We need a folding blade for a two-blade propeller of 762 mm that turns anticlockwise seen from above. The propeller gives 14 kg of thrust for 5.2 N m at 3,840 rpm.

The blade turns on a vertical sleeve, 7.9 mm across, 26 mm from the shaft. Hub and cap stand 8.7 mm apart. A wave spring let into the hub takes up 0.7 mm of that and presses on the lower washer with 90 N. This leaves 8 mm for the blade's root together with two nylon washers, each 0.5 mm thick and 20 mm across. The hub is 32 mm wide. It has posts whose outer faces stand 13.5 mm inboard of the pivot, 12 to 16 mm either side of the hub's centre line; they must stop the blade at 90 degrees each way. Spin alone holds it straight in flight.

It flies in sun and rain from -20 to +50 °C. Blades are paired by weight, so they must repeat well. Yearly need: 400.

Matched weight and a twisted aerofoil call for moulding, here in PA6-GF30.

At 3,840 rpm a blade of about 60 g, centred 0.17 m from the shaft, pulls 0.06 x 0.17 x 402² = 1.6 kN. Beside the 8 mm pivot hole about 93 mm² of root carries it, at a mean of 18 N/mm². Half the thrust is 69 N, so the two together leave the root only about 2.4 degrees above flat, and the pull relieves the blade's bending.

The root is 7 mm thick, which fills the hub's gap with both washers and the spring. Pockets under the washers avoid a thick lump that would sink in the mould. The shank widens to 13.5 mm either side of the centre line, so its flanks meet the posts at 90 degrees.

The chord is widest, 57 mm, on the inner part and narrows to 8 mm at the tip. The blade angle falls from 15 to 8 degrees. Both edges keep a 0.8 mm land, so that they fill.

The part in CadQuery (millimetres):

```python
"""Propeller blade CCW. Turns anticlockwise, seen from above. Blades are paired to 0.1 g, and each propeller is balanced whole on the hub's bore."""

import math
import cadquery as cq

PROP_D, BLADE_PIVOT_R = 762, 26
HUB_W = 32
HUB_POST = (3, 12.5, 12)  # from x, to x, from y
BLADE_ROOT_T = 7
BLADE_ROOT_R = 12
SLEEVE_D = 8
BLADE_EDGE = 0.8  # land along both edges
CAMBER = 0.06  # of the chord
BLADE = [
    (10, 12, 0, 24, 0, 5.4), (24, 14, 0.8, 29, 4, 5.2), (34, 16, 1.6, 37, 9, 5), (43, 18, 2.2, 47, 12.5, 4.8), (52, 20, 2.6, 57, 15, 4.6),
    (115, 23, 4.2, 57, 12, 4.2), (176, 22, 4.8, 53, 10.5, 3.9), (226, 20, 4.6, 47, 9.5, 3.4), (276, 17, 3.5, 39, 8.5, 2.9), (326, 11, 1.4, 27, 8, 2.2),
    (PROP_D / 2 - BLADE_PIVOT_R, -1, -1.8, 8, 8, 1.5),
]
BLADE_SPANS = (BLADE[:5], BLADE[4:-1], BLADE[-2:])  # root, wing and raked tip


AEROFOIL = [(0, 0, 0, 0), (0.03, 0.14, 0.45, 0.4), (0.1, 0.44, 0.8, 0.75), (0.25, 0.86, 1, 0.97), (0.45, 0.99, 0.94, 1), (0.7, 0.75, 0.62, 0.97), (0.9, 0.31, 0.23, 0.7),
            (1, 0, 0, 0)]


def blade_line(row, side):
    """The back (1), mean line (0) or face (-1) of a section: a cambered aerofoil, which fills out to an even oval at the shank."""
    x, y, z, chord, angle, thickness = row
    cos, sin, blend = math.cos(math.radians(angle)), math.sin(math.radians(angle)), min(max((x - HUB_W / 2) / 36, 0), 1)
    points = []
    for share, rise, foil, oval in AEROFOIL:
        depth = BLADE_EDGE + (thickness - BLADE_EDGE) * (blend * foil + (1 - blend) * oval)
        points.append(cq.Vector(x, y - share * chord * cos, z - share * chord * sin + blend * CAMBER * chord * rise + side * depth / 2))
    return cq.Edge.makeSpline(points, parameters=[share ** 0.7 for share, *_ in AEROFOIL])


def blade_section(row):
    back, face = blade_line(row, 1), blade_line(row, -1)
    return cq.Wire.assembleEdges([
        back,
        cq.Edge.makeLine(back.endPoint(), face.endPoint()),
        face,
        cq.Edge.makeLine(face.startPoint(), back.startPoint()),
    ])


shank = BLADE_PIVOT_R - HUB_POST[1]  # this half width meets the hub's post at 90 degrees
part = cq.Workplane("XY")
for span in BLADE_SPANS:
    part = part.union(cq.Workplane(obj=cq.Solid.makeLoft([blade_section(row) for row in span])))

root = (
    cq.Sketch()
    .circle(BLADE_ROOT_R)
    .polygon([
        (HUB_W / 2, shank), (-1, BLADE_ROOT_R - 0.05), (-1, 0.05 - BLADE_ROOT_R), (HUB_W / 2, -shank), (HUB_W / 2, shank),
    ])
    .clean()
)
part = part.union(
    cq.Workplane("XY").placeSketch(root).extrude(BLADE_ROOT_T / 2, taper=1.5).mirror("XY", union=True)
)

cored = (  # under the washers
    cq.Sketch()
    .circle(BLADE_ROOT_R - 2.5)
    .push([((HUB_W / 2 - 3) / 2, 0)])
    .rect(HUB_W / 2 - 3, 2 * BLADE_ROOT_R - 5)
    .reset()
    .clean()
    .vertices(">X")
    .fillet(2)
    .reset()
    .circle(SLEEVE_D / 2 + 2.8, mode="s")
)
for side in (1, -1):
    part = part.cut(cq.Workplane("XY", origin=(0, 0, side * 1.7)).placeSketch(cored).extrude(side * BLADE_ROOT_T))

part = part.cut(cq.Workplane("XY").circle(SLEEVE_D / 2).extrude(BLADE_ROOT_T, both=True))

result = part
```
